- A connector board with a 750 V DC bus hangs under the metal roof of a drive's housing. This part insulates the roof from it.
- Datum: the board's centre. The board is 59 mm along the shaft and 73 mm across, with its top 2.1 mm below the roof. The housing's side walls are 75.6 mm apart there, and its rear wall stands 30.3 mm behind the datum.
- Two connector inserts rise from the board through the roof, 26.5 mm to each side. Each is 18 mm wide and runs from 19 mm in front of the datum to 18.5 mm behind it.
- Four roof bosses, about 7.3 mm across, reach down to the board 24.5 mm before and behind the datum, in line with the inserts. The rear two also earth it.
- A channel about 13 mm wide runs along the roof's middle and holds signal leads, which must not touch the board.
- 2,500 a year.

With 2.1 mm of air between bus and earthed metal, solder tails and tolerances leave little margin. A polyester film of 0.5 mm, glued to the roof, closes the direct path.

The foil measures 60 by 74.8 mm and so reaches past the board on every side. It is one piece. It therefore also bridges the channel in the middle and keeps the signal leads up there off the board.

Its two windows follow the inserts with 0.2 mm of play all round. That keeps bare roof metal covered as close to the inserts as assembly allows.

Four holes of 7.8 mm clear the bosses by about 0.2 mm. The board is screwed against bare bosses, so its height doesn't depend on the film, and the earth contact through them stays metal to metal.

Outline, windows and holes are cut by laser in one set-up from self-adhesive film, so they keep their places to each other within about 0.1 mm. A steel-rule die holds only about 0.25 mm, which could use up the 0.2 mm of play, and the 1.4 mm of film between the front holes and the windows leaves its rules hardly any room.

The part in FreeCAD (millimetres):

```python
"""Connector foil. Lines the housing over the whole connector board."""

import FreeCAD as App
import Part
from FreeCAD import Vector

FLANGE_W = 82
HALF = FLANGE_W / 2
SOCKET_X = 203.5
SOCKET_Y = 26.5
SOCKET_SCREW_PITCH = 49
INSERT_FRONT = -19
INSERT_REAR = 18.5
INSERT_W = 18
INSERT_PLAY = 0.2
SOCKET_SCREWS = [(SOCKET_X + a * SOCKET_SCREW_PITCH / 2, s * SOCKET_Y) for a in (-1, 1) for s in (-1, 1)]


def rounded_box(x0, x1, half, r, thickness):
    box = Part.makeBox(x1 - x0, 2 * half, thickness, Vector(x0, -half, 0))
    return box.makeFillet(r, [e for e in box.Edges if e.BoundBox.ZLength > thickness / 2])


FOIL_T = 0.5


def insert_outline(more=0, y=0):
    window = rounded_box(INSERT_FRONT - more, INSERT_REAR + more, INSERT_W / 2 + more, 2 + more, FOIL_T)
    return window.translated(Vector(0, y, 0))


foil = rounded_box(-30, 30, HALF - 3.6, 2, FOIL_T)
windows = [insert_outline(INSERT_PLAY, y) for y in (-SOCKET_Y, SOCKET_Y)]
holes = [Part.makeCylinder(7.8 / 2, FOIL_T, Vector(x - SOCKET_X, y, 0)) for x, y in SOCKET_SCREWS]

result = foil.cut(windows + holes)
Part.show(result)
```
